- A bracket that holds a light, spring-loaded castor out from an upright steel rib, 4 mm thick, in a mobile robot.
- Datum: the rib's outer face. The castor's swivel axis is 47 mm out from it.
- The castor's top plate is 56 mm square and 3 mm thick, with four 5.5 mm holes on a 44 mm square. It bolts up from below, 93 mm above the floor plate. The fitter works from below and can't reach the top.
- The rib may be slotted to suit.
- A swinging arm passes 81 mm out.
- Load: up to 215 N upward. The wheel trails by 18 mm in any direction, so the force can act 65 mm from the rib.
- 400 a year.

The force is small but hangs on a lever, so the root decides. The lug is a flat piece of 4 mm S235, laser cut and welded into the rib.

It is 60 mm wide and 77 mm long. That holds the whole castor plate and stays 4 mm clear of the swinging arm. The outer corners are rounded at 5 mm.

A tab 40 mm wide enters a slot in the rib and sets height and squareness for welding. If the tab carried everything, 215 N × 65 mm = 14 Nm on 40 × 4²/6 = 107 mm³ would give 131 MPa, still well under the 235 MPa yield. Welds along the full width lower that.

The four holes are threaded M5, since nuts on top couldn't be held from below. They are tapped after welding, which keeps spatter and distortion out of the threads.

The model, in build123d:

```python
"""Castor lug. Takes an inner castor's four M5 screws."""

from build123d import *

CASTOR_HOLES = 44
INNER_X = 151
T = 4
RIB_X = 100
CASTOR_LUG_W, CASTOR_LUG_TAB, CASTOR_LUG_AT = 60, 40, INNER_X - RIB_X - T
SIDES = (1, -1)


def grid(size, at=(0, 0)):
    """The four corners of a hole pattern."""
    return [(at[0] + a * size[0] / 2, at[1] + b * size[1] / 2) for a in SIDES for b in SIDES]


CASTOR_LUG_HOLES = grid((CASTOR_HOLES, CASTOR_HOLES), (CASTOR_LUG_AT, 0))
hole = 5
length = CASTOR_LUG_AT + CASTOR_LUG_W / 2
width = CASTOR_LUG_W
tab = CASTOR_LUG_TAB
at = CASTOR_LUG_HOLES

with BuildPart() as part:
    with BuildSketch() as sketch:
        Rectangle(length, width, align=(Align.MIN, Align.CENTER))
        fillet(sketch.vertices().group_by(Axis.X)[-1], 5)
        Rectangle(T - 0.5, tab, align=(Align.MAX, Align.CENTER))
        with Locations(*at):
            Circle(hole / 2, mode=Mode.SUBTRACT)
    extrude(amount=-T)

result = part.part
```
